Each leg of a 67 kg walking robot hangs from a roll drive behind the pelvis. This part joins drive and pelvis. Datum: the roll axis on the pelvis's flat rear face, x outward, z up.

- Drive, from behind: spigot 86.46 dia, 4.2 long, on a 104 body. Eight M4 screws come from the front on a 95 circle, the first at 22.5°.
- Pelvis: M6 threads at x −97 and −77, z ±26; 6 mm dowels at x −87, z ±26. Its face spans x −148 to −68 and z −36 to 78.
- The leg's bracket reaches the drive through the middle with a 66 boss, and turns 4.5 in front of the pelvis face.
- The room beyond x −108 belongs to the other leg's part.
- Peak loads: 150 N m about the roll axis; 225 N m about x and 740 N vertical, both at the leg's pitch axis, 84 in front of the pelvis face.
- Indoors; 120 a year, half for each side.

The hard load is the moment about x, because it twists the strip between drive and pelvis. To the 225 N m the vertical load can add 740 N × 89 mm = 66 N m, as it acts that far in front of the plate's middle. I make that strip 72 high and 10 thick in 7075-T6: 3.3 × 291,000 / (72 × 10²) = 133 MPa of shear, where 3.3 is the factor for a strip seven times as high as thick. The alloy yields in shear at about 270 MPa, so it carries this twice over.

Round the drive the plate is a 108 disc with an 86.5 bore. The bore centres the spigot and lets the boss through. Where strip and disc meet, 10 mm radii suit the cutter and spread the stress.

Four M6 clearance holes clamp the plate. Two 6.02 holes take the dowels, which stop it creeping under reversing torque; they are reamed together with the pelvis. The M4 heads stand 4 proud in front, inside the 4.5 allowed.

Everything is symmetric about the horizontal, so the plate turned half round fits the other leg. It is flat work, milled from plate, with edges broken and then anodised.

The part in OpenSCAD (millimetres):

```openscad
// Hip plate.

$fn = 192;

YAW_X = 108;
ROLL_Z = 920;
CLEAR_4 = 4.5;
CLEAR_6 = 6.6;
HEAD_D_4 = 7;
PIN_FIT = 0.02;  // a dowel is so tight in one piece and so free in the other

YAW_OD = 104;
YAW_PCD = 95;
YAW_COUNT = 8;
YAW_NOSE = YAW_PCD - HEAD_D_4 - 1.5;

HIP_PLATE = 10;
HIP_PLATE_SCREWS = [for (x = [11, 31], z = [ROLL_Z - 26, ROLL_Z + 26]) [x, z]];
HIP_DOWEL = 6;
HIP_DOWELS = [[21, ROLL_Z - 26], [21, ROLL_Z + 26]];

HALF_WIDE = 36;
CORNER = 6;
FILLET = 10;

eps = 0.01;

// Round holes through the plate.
module holes(centres, d) {
    for (c = centres)
        translate([c[0], c[1], -eps])
            cylinder(d = d, h = HIP_PLATE + 2 * eps);
}

// The tongue that reaches from the disc to the hip.
module tongue() {
    hull() {
        for (z = [-1, 1])
            translate([2 - YAW_X + CORNER, z * (HALF_WIDE - CORNER)])
                circle(r = CORNER);
        translate([-31, -HALF_WIDE])
            square([1, 2 * HALF_WIDE]);
    }
}

module plate_outline() {
    // fillets where the tongue meets the disc
    offset(r = -FILLET) offset(delta = FILLET)
        union() {
            circle(d = YAW_OD + 4);
            tongue();
        }
}

// The bore and screw holes by which a link takes a drive's cap or nose.
module rear_seat() {
    holes([[0, 0]], YAW_NOSE);
    for (k = [0 : YAW_COUNT - 1])
        rotate([0, 0, (k + 0.5) * 360 / YAW_COUNT])
            holes([[YAW_PCD / 2, 0]], CLEAR_4);
}

module plate() {
    translate([0, HIP_PLATE, 0])
        rotate([90, 0, 0])
            difference() {
                linear_extrude(height = HIP_PLATE) plate_outline();
                rear_seat();
                translate([-YAW_X, -ROLL_Z, 0]) {
                    holes(HIP_PLATE_SCREWS, CLEAR_6);
                    holes(HIP_DOWELS, HIP_DOWEL + PIN_FIT);
                }
            }
}

plate();
```
